A sensor lead, 4 mm thick, runs along the inside of a pallet fork in a slot that is open below, and this piece keeps it from dropping out onto the floor. The slot is 8 mm wide and 50 mm deep, between the fork's folded flange and an inner bar. It has its full depth for 770 mm forward from the heel plate, and there the lead lies at least 30 mm above the slot's mouth. Further forward the mouth rises by 16 mm in 230 mm, and the lead enters the slot about 980 mm from the heel plate. Nothing may stand below the fork's underside, where pallets and the floor pass. The piece carries no load but knocks from debris. 600 a year.

The slot needn't be sealed; it only has to be narrower than the lead. A strip 6 mm wide against the flange leaves a 2 mm gap at the inner bar. The 4 mm lead can't fall through that, while water and dirt can drain.

Flat bar of S235, 6 x 8 mm, needs nothing but a saw cut and one bend of 4 degrees. It stands 8 mm high in the slot with its lower face flush with the fork's underside, so nothing can catch on it, and the lead keeps 22 mm of room above, or at least 6 mm at the front, where the mouth has risen by 16 mm. It is welded to the flange and powder coated with the fork.

The strip is 989 mm long. From 12 mm short of the heel plate it runs straight for 758 mm, to the end of the slot's full depth, and from the bend it follows the rising mouth for 231 mm. A straight strip alone would leave the front 210 mm of the lead's way open below, and about 6 mm of slack is enough for the lead to hang out there. The bent bar ends 1000 mm from the heel plate, 20 mm beyond the place where the lead enters the slot.

The model, in OpenSCAD:

```openscad
// Lead strip. X runs toward the heel plate, whose front face lies at x = 10; Z is up from the floor, with the lowered fork's underside at z = 37; y = 0 is the strip's middle.

$fn = 96;

HEEL_X = 10;
FORK_L = 1150;
FORK_H = 56;
FORK_TOP = 93;
FORK_TIP = HEEL_X - FORK_L;
FORK_LOW = FORK_TOP - FORK_H;
HEEL_R = 12;
SHOE_X = FORK_TIP + 90;
FORK_TAPER = [[SHOE_X + 60, FORK_LOW + 16], [-760, FORK_LOW]];
LEAD_STRIP = [6, 8];

// The strip's side view: x along the fork, y up.
module profile() {
    rise = FORK_TAPER;  // the same bar, bent to follow the rising mouth past the lead's entry
    underside = concat(rise, [[HEEL_X - HEEL_R, FORK_LOW]]);
    top = [for (i = [len(underside) - 1 : -1 : 0]) underside[i] + [0, LEAD_STRIP[1]]];
    polygon(concat(underside, top));
}

rotate([90, 0, 0])
    linear_extrude(height = LEAD_STRIP[0], center = true)
        profile();
```
